An 8 kg battery sits in a well in a robot's steel deck, and something has to keep it down. Datum is the deck's top face and the battery's middle. The battery is 275 mm long and stands 20 mm proud of the deck. The well has 3.5 mm of play at each end, and two M4 threads in the 4 mm deck lie on the battery's centre line, 158 mm to either side. Grips and plugs leave a strip 60 mm wide free along the top. Between battery and holder goes a foam pad, 140 x 30 mm and 5 mm thick, to be squeezed to 3.5 mm. The battery's weight seats it; reckon with 40 N upward from pad and door sills. A technician removes it with a hex key. 400 a year.

With only 40 N to hold, a bent strip is enough: 3 mm mild steel, 30 mm wide like the pad, cut by laser, folded to a hat and painted against rust. Treated as a simple beam over 282 mm, it sees about 2.1 N m on a modulus of 45 mm³, or 47 MPa, which the sheet bears; the legs stiffen it further. It is stiffness that sets the sheet. 2 mm 5052 aluminium would be strong enough at 106 MPa, but too springy. Under the 40 N such a beam bows up 12 mm, and with the legs' hold still about 3 mm, twice the 1.5 mm by which the foam is to be squeezed. The steel, held by its legs, bows about 0.3 mm. Its feet take M4 x 8 screws, which fill the deck's 4 mm of thread and stand out 1 mm below.

The inside of the top is 23.5 mm above the deck, which squeezes the foam to 3.5 mm over the battery, or about 3.8 mm in the middle when the full 40 N bows the top. The legs stand 282 mm apart inside, level with the well's play, so the battery can't be caught by them.

Two feet reach out to 167 mm from the middle. Four bends add up their errors along the strip, so the holes for the M4 screws are 5.5 mm wide. The screws' 7.6 mm heads still cover them.

The model, in CadQuery:

```python
"""Battery strap."""

import cadquery as cq

CLEAR = {3: 3.4, 4: 4.5, 5: 5.5, 6: 6.6, 8: 9, 10: 11}
GROUND = 50  # from the floor up to the well's underside
FOAM_GAP = 3.5
FRAME_T = 4
DECK_Z = 163
DECK_TOP = DECK_Z + FRAME_T
BATTERY = (171, 275, 130)
BAY = [size + 2 * (FOAM_GAP + FRAME_T) for size in BATTERY[:2]]
STRAP_T = 3  # mild steel: 2 mm aluminium would bow up further than the foam is squeezed
MAT_T = 3
STRAP_W = 30
BATTERY_Z = GROUND + FRAME_T + MAT_T
STRAP_Z, STRAP_SCREW = BATTERY_Z + BATTERY[2] + FOAM_GAP, BAY[1] / 2 + 13

high, half, end = STRAP_Z - DECK_TOP, BATTERY[1] / 2 + FOAM_GAP, STRAP_SCREW + 9
under = [(-end, 0), (-half, 0), (-half, high), (half, high), (half, 0), (end, 0)]
over = [
    (end, STRAP_T),
    (half + STRAP_T, STRAP_T),
    (half + STRAP_T, high + STRAP_T),
    (-half - STRAP_T, high + STRAP_T),
    (-half - STRAP_T, STRAP_T),
    (-end, STRAP_T),
]


def at_bend(edge):
    """Whether an edge lies at a bend, not at an end of the strap."""
    return abs(edge.Center().y) < STRAP_SCREW


strap = cq.Workplane("YZ").polyline(under + over).close().extrude(STRAP_W / 2, both=True)
# bent on an inside radius of the sheet's thickness
strap = strap.edges("|X exc (<Z or >Z)").filter(at_bend).fillet(STRAP_T)
strap = strap.edges("|X and (<Z or >Z)").filter(at_bend).fillet(2 * STRAP_T)
strap = (
    strap.copyWorkplane(cq.Workplane("XY", origin=(0, 0, STRAP_T)))
    .pushPoints([(0, -STRAP_SCREW), (0, STRAP_SCREW)])
    .hole(CLEAR[5])  # wide, for the scatter of four bends
)

result = strap
```
